We need the support between a robot's liquid tank and the mist basin that hangs beneath it. The centre is the datum, y forward.

It stands on four 16 mm posts at (±165, ±133); four more stand on it at (±165, ±115) and carry a mast. All have M6 threads in their ends. The tank, 304 × 392, rests on top and weighs up to 200 N full. Its outlets have 18 mm collars that point down at (0, 130) and (−125, 130). The basin and its lid come up against the underside, with M4 clearance holes at (±127, ±55) and (±64, ±112). A foam ring, up to 105 across, joins lid to tank at the centre. A 12 mm hose runs past at x = −192.

Disinfectant will drip on it for years. Yearly need: 1,000.

Disinfectant lies on this plate, and any scratch in a coating would rust, so I use stainless 304, laser-cut and passivated.

Treat 200 N as spread over the 330 mm between posts: 200 × 330 / 8 = 8,250 N mm. Across the central hole and the outlet hole in line with it, 168 mm of width is left, and at 4 mm thick the stress is about 18 MPa. The thickness also gives four millimetres of M4 thread, so the basin's eight screws need no nuts under the tank.

Upper and lower posts are only 18 mm apart, so the mast's loads go nearly straight down and don't bend the middle. The plate is 360 × 296 mm with R15 corners, which leaves 15 mm from post centre to edge and 6 mm to the hose. The central hole is 106 mm, for the foam ring. The outlet holes are 22 mm, 2 mm clear all round the collars.

CAD program (FreeCAD, mm):

```python
"""Shelf. Carries the tank; the basin hangs under it."""

import FreeCAD as App
import Part
from FreeCAD import Vector

SHELF_T = 4
M6_CLEAR = 6.6
SHELF = (360, 296, 15)  # width, length, corner
OUTLETS = [(0, 130), (-125, 130)]
OUTLET_COLLAR = (18, 8)
WELL_D = 105


def four(x, y):
    return [(x, y), (-x, y), (-x, -y), (x, -y)]


BASIN_POSTS = four(165, 133)
TANK_POSTS = four(165, 115)
BASIN_SCREWS = [*four(127, 55), *four(64, 112)]
SHELF_TAPS = {4: BASIN_SCREWS}


def holes(shape, sizes):
    """Cuts {diameter: places} from the shape."""
    return shape.cut([
        Part.makeCylinder(d / 2, SHELF_T + 2, Vector(x, y, -1))
        for d, places in sizes.items()
        for x, y in places
    ])


width, length, corner = SHELF
plate = Part.makeBox(width, length, SHELF_T, Vector(-width / 2, -length / 2, 0))
plate = plate.makeFillet(corner, [e for e in plate.Edges if e.BoundBox.ZLength > SHELF_T / 2])
plate = holes(plate, {M6_CLEAR: BASIN_POSTS + TANK_POSTS, WELL_D + 1: [(0, 0)], OUTLET_COLLAR[0] + 4: OUTLETS})
plate = holes(plate, SHELF_TAPS)

result = plate
Part.show(result)
```
